An 8 kg battery slides into a robot from behind and must stay there in a 20 g knock. Design the removable bar that holds its rear; staff take it out by hand at each change.

The datum is the middle of the pack's rear face, at the height of the clamping screw. That screw is an M6 thumb screw, 16 mm long, which passes through the bar and presses the pack forward onto rubber bumpers.

The bar's ends hang in two upright cradle walls of 2 mm aluminium, whose inner faces are 154 mm apart. Each wall has a pocket from 2.4 to 13 mm behind the pack. Its floor is 7 mm below the screw, and its rear lip is 14 mm high. The way in, from behind, is a channel 16 mm high above that lip.

The pack's hand hold begins 14 mm above the screw and must stay free. Damp air; 800 a year.

In a knock from behind the pack pushes with 8 × 20 × 9.81, about 1.6 kN, on the screw in the middle of the bar. Between the cradle's walls, 156 mm apart, that bends it with 1,600 × 156 / 4 = 62 N m.

The bar is 10 mm thick and 20 mm high. At the tapped hole 14 mm of height remain, with a section modulus of 233 mm³, so the stress is 268 MPa. S355 steel bears that; common 6061 aluminium would be at its yield.

It is laser-cut from plate in one outline. The middle is 153 mm long and drops between the walls with 0.5 mm to spare at each side. At each end a tab 14 mm high goes through the wall. It passes the 16 mm channel and drops in front of the lip, where the screw's thrust keeps it.

The top edge ends 4 mm below the hand hold. The M6 thread runs through the full 10 mm, and the bar is zinc plated.

The model, in FreeCAD:

```python
"""Battery latch, drawn lying flat. The origin is on the screw's axis, in the bar's face toward the pack, 3 mm behind the datum; z points to the rear, and y down."""

import FreeCAD as App
import Part
from FreeCAD import Vector

SHEET = 2
CRADLE_HALF = 77
LATCH_BAR = (10, 20, 14)

thick, high, tab = LATCH_BAR
shoulder, end = CRADLE_HALF - 0.5, CRADLE_HALF + SHEET + 0.8

# its thumb screw presses the pack onto the bumpers, and the bar into the hooks of the cradle
bar = Part.makeBox(2 * shoulder, high, thick, Vector(-shoulder, -high / 2, 0))
tabs = Part.makeBox(2 * end, tab, thick, Vector(-end, -tab / 2, 0))
tabs = tabs.makeFillet(1, [e for e in tabs.Edges if e.BoundBox.ZLength > thick / 2])
bar = bar.fuse(tabs).removeSplitter()
bar = bar.cut(Part.makeCylinder(6 / 2, thick))

result = bar
Part.show(result)
```
